- Bulkhead in a robot's hand. It carries the gearmotor that rolls the gripper, and sets how its pinion meshes.
- Datum: the gripper's spindle axis; y sideways, z up.
- It is clamped between two housings, each 60 mm wide, from z = -30 to 54, with 9 mm corners. M3 screws pass at y = -24 and 24, z = -24 and 48.
- The front housing has two 4 mm dowel holes at (-25, 30) and (25, 30).
- The motor's axis must be at (0, 33). It has a 20 mm pilot 2 mm high and four M3 threads on a 26 mm circle at 45 degrees. It weighs 450 g.
- A slip ring with a 20 mm nose, 5 mm long, sits at (0, 0) from behind.
- The pinion has a 22 mm pitch circle and passes up to 10 N m.
- Sealed inside. 30 a year.

The gears only run well if the 33 mm between motor and spindle is right, so the dowels locate the plate and the screws just clamp it. The teeth meet at z = 22, only 8 mm below the dowel holes, and these stand 50 mm apart, which keeps the twist on them small.

At 10 N m the teeth push with 10 / 0.011 = 909 N, or about 970 N with the separating force. Half of that and the twist, 909 x 8 / 50 = 145 N, come to under 700 N at a dowel. On 4 x 5 mm that is less than 35 MPa, so 6061 is enough.

A thickness of 5 mm matches the slip ring's nose and gives the motor's pilot its full 2 mm. Both get a 20 mm hole, and the slip ring is glued in.

The outline is flush with the housings. It is laser-cut; the holes that matter are drilled and reamed in a jig, since a laser-cut edge wouldn't locate a dowel. Only the rim is painted: faces and holes are masked, as paint would close the reamed holes and creep under the screws' clamping.

The part in OpenSCAD (millimetres):

```openscad
// Roll plate, drawn flat: x is the brief's y, y is its z, and z runs forward along the spindle from the motor's face.

$fn = 96;

CLEAR_3 = 3.4;
HAND_PLATE_T = 5;
HAND_HALF = 30;
HAND_TOP = 54;
HAND_CORNER = 9;
HAND_SCREWS = [for (y = [-24, 24], z = [-24, 48]) [y, z]];
ROLL_M = 1;
ROLL_PINION = 22;
ROLL_GEAR = 44;
ROLL_A = ROLL_M * (ROLL_PINION + ROLL_GEAR) / 2;
ROLL_DOWELS = [[-25, 30], [25, 30]];
ROLL_DOWEL = 4;
MOTOR_PCD = 26;
BORE = 20;
eps = 0.01;

function ring_of(pcd, count, start = 0, about = [0, 0]) =
    [for (k = [0 : count - 1])
        let (angle = start + 360 * k / count)
        about + pcd / 2 * [cos(angle), sin(angle)]];

module rect(u0, u1, v0, v1, radius) {
    translate([u0 + radius, v0 + radius])
        offset(r = radius)
            square([u1 - u0 - 2 * radius, v1 - v0 - 2 * radius]);
}

module hand_section() {
    rect(-HAND_HALF, HAND_HALF, -HAND_HALF, HAND_TOP, HAND_CORNER);
}

// Holes through the plate.
module drill(points, d) {
    for (p = points)
        translate([p[0], p[1], -eps])
            cylinder(d = d, h = HAND_PLATE_T + 2 * eps);
}

module roll_plate() {
    difference() {
        linear_extrude(HAND_PLATE_T) hand_section();
        drill(HAND_SCREWS, CLEAR_3);
        drill([[0, ROLL_A], [0, 0]], BORE);
        drill(ROLL_DOWELS, ROLL_DOWEL);
        drill(ring_of(MOTOR_PCD, 4, 45, [0, ROLL_A]), CLEAR_3);
    }
}

roll_plate();
```
